An actuator that lifts a mower's deck ends in an eye 26 mm wide, which an M8 pin joins to two levers, one on each side, 46.6 mm apart between their inner faces. The eye has to stay within 1 mm of the middle, yet swing freely as the levers turn. A part is wanted for each of the two gaps, 2,400 a year in all. The rod's 1,800 N goes through the pin itself; sideways, there is only the actuator's own weight on a slope, less than 10 N. The place is open to dust and clippings.

Each gap is (46.6 - 26) / 2 = 10.3 mm. A loose ring on the pin, 9.5 mm long, fills it and leaves 0.8 mm a side, so the eye is free to swing and still stays within the 1 mm allowed.

The load is so small that strength decides nothing. The ring is S235 bar, drilled and faced, with zinc plating against rust. Its bore of 8.5 mm slides easily over the M8 pin. The outside diameter of 14 mm gives a wall of 2.75 mm, which reaches past the pin's holes onto the eye and the lever. Both ends are alike, with 0.3 mm chamfers, so it can't be fitted the wrong way round.

The model, in FreeCAD:

```python
"""Pin spacer."""

import FreeCAD as App
import Part
from FreeCAD import Vector

PIN_SPACER_D, PIN_SPACER_BORE, PIN_SPACER_L = 14, 8.5, 9.5


def ring_profile(d, bore, length, edge=0.3):
    r, b = d / 2, bore / 2
    return [(b + edge, 0), (r - edge, 0), (r, edge), (r, length - edge), (r - edge, length), (b + edge, length), (b, length - edge), (b, edge)]


profile = ring_profile(PIN_SPACER_D, PIN_SPACER_BORE, PIN_SPACER_L)

points = [Vector(u, 0, v) for u, v in profile]
face = Part.Face(Part.makePolygon(points + points[:1]))
piece = face.revolve(Vector(0, 0, 0), Vector(0, 0, 1), 360)

result = piece
Part.show(result)
```
